Design the contact at each end of a row of three AA cells in a floor robot. One touches a cell's positive button, 5.1 mm across. The other carries a soldered coil spring, 4.0 mm inside, and must centre it. One design should serve both places, so 200,000 a year.

Zero is the cell's axis on the bay's end wall. The contact is pushed up from below into a slot 0.7 mm thick and 13.2 mm wide, whose keepers cover 1.3 mm of each side edge. The bay's roof is 7.4 mm above the axis and 1.6 mm thick. Against the wall it has an opening 8.6 mm wide and 1.2 mm deep, centred on the axis. Above the roof there is free space, where a thin stranded lead has to be soldered on.

The spring presses with about 5 N. Current is 0.35 A at the motor's rated load and up to 0.95 A stalled. Changing cells must not work the contact loose.

Brass sheet, 0.4 mm thick, carries under 1 A easily, stamps and solders well, and slides into the 0.7 mm slot. Nickel plating keeps the contact face clean.

The plate is 13 mm square, which fills the slot's width and gives both keepers an edge to hold. Its top meets the roof.

A hollow pip, 0.9 mm high, does both jobs on the cell's axis. Its 2 mm tip meets the cell's button, and its 3.8 mm foot fits inside the 4.0 mm spring and centres it.

Two strips, each 3 mm wide, go up through the roof side by side. They span 8 mm of the 8.6 mm opening. One is a solder tag that reaches 6 mm above the plate, with a 1.2 mm hole for the lead. The other is stamped straight and bent over the roof once the contact is in, with an inner radius of one thickness. It stops the contact from dropping out, so the soldered joint carries no load when cells are changed.

CAD program (CadQuery, mm):

```python
"""End contact. Flat on z = 0, its pip at the origin and its solder tag toward +y."""

import math
import cadquery as cq

WALL = 1.6
BAY_CEILING = 19.5
CELL_Z = 12.1
CONTACT_T = 0.4
CONTACT_W = 13
CONTACT_H = 13
PIP_D = 2
PIP_H = 0.9
CONTACT_TOP = BAY_CEILING - CELL_Z
TAG_W = 3
TAG_L = 6
TAG_HOLE = 1.2
TAG_X = 2.5
TAB_LEG = 2.6
TAB_BEND_Y = CONTACT_TOP + WALL - CONTACT_T
TAB_TIP = TAB_BEND_Y + math.pi / 2 * 1.5 * CONTACT_T + TAB_LEG  # in the flat


def lean(height, degrees):
    return abs(height) * math.tan(math.radians(degrees))


def post(d, root, tip, draft):
    """A drafted round post or core pin, d across at its tip."""
    return (
        cq.Workplane("XZ")
        .polyline([(0, root), (d / 2 + lean(tip - root, draft), root), (d / 2, tip), (0, tip)])
        .close()
        .revolve(360, (0, 0), (0, 1))
    )


def contact_tab(x, bent):
    """The tab that goes through the bay's roof, straight as stamped or bent over on it."""
    t = CONTACT_T
    section = cq.Workplane("YZ", origin=(x, 0, 0)).moveTo(CONTACT_TOP, 0)
    if bent:
        y, z = TAB_BEND_Y + t, 2 * t + TAB_LEG
        section = (
            section.lineTo(y - t, 0)
            .tangentArcPoint((y + t, 2 * t), relative=False)
            .lineTo(y + t, z)
            .lineTo(y, z)
            .lineTo(y, 2 * t)
            .tangentArcPoint((y - t, t), relative=False)
        )
    else:
        section = section.lineTo(TAB_TIP, 0).lineTo(TAB_TIP, t)
    return section.lineTo(CONTACT_TOP, t).close().extrude(TAG_W / 2, both=True)


bent = True

plate = (
    cq.Workplane("XY", origin=(0, CONTACT_TOP - CONTACT_H / 2, 0))
    .rect(CONTACT_W, CONTACT_H)
    .extrude(CONTACT_T)
    .edges("|Z")
    .fillet(0.8)
)

tag = (
    cq.Workplane("XY", origin=(-TAG_X, CONTACT_TOP, 0))
    .rect(TAG_W, 2 * TAG_L)
    .extrude(CONTACT_T)
    .edges("|Z")
    .fillet(0.8)
    .faces(">Z")
    .workplane(origin=(-TAG_X, CONTACT_TOP + TAG_L - TAG_W / 2, CONTACT_T))
    .hole(TAG_HOLE)
)

# Embossed pip: it meets a cell's button or centres a spring.
contact = (
    plate.union(tag)
    .union(post(PIP_D, CONTACT_T, CONTACT_T + PIP_H, 45))
    .cut(post(PIP_D, 0, PIP_H, 45))
    .union(contact_tab(TAG_X, bent))
)

result = contact
```
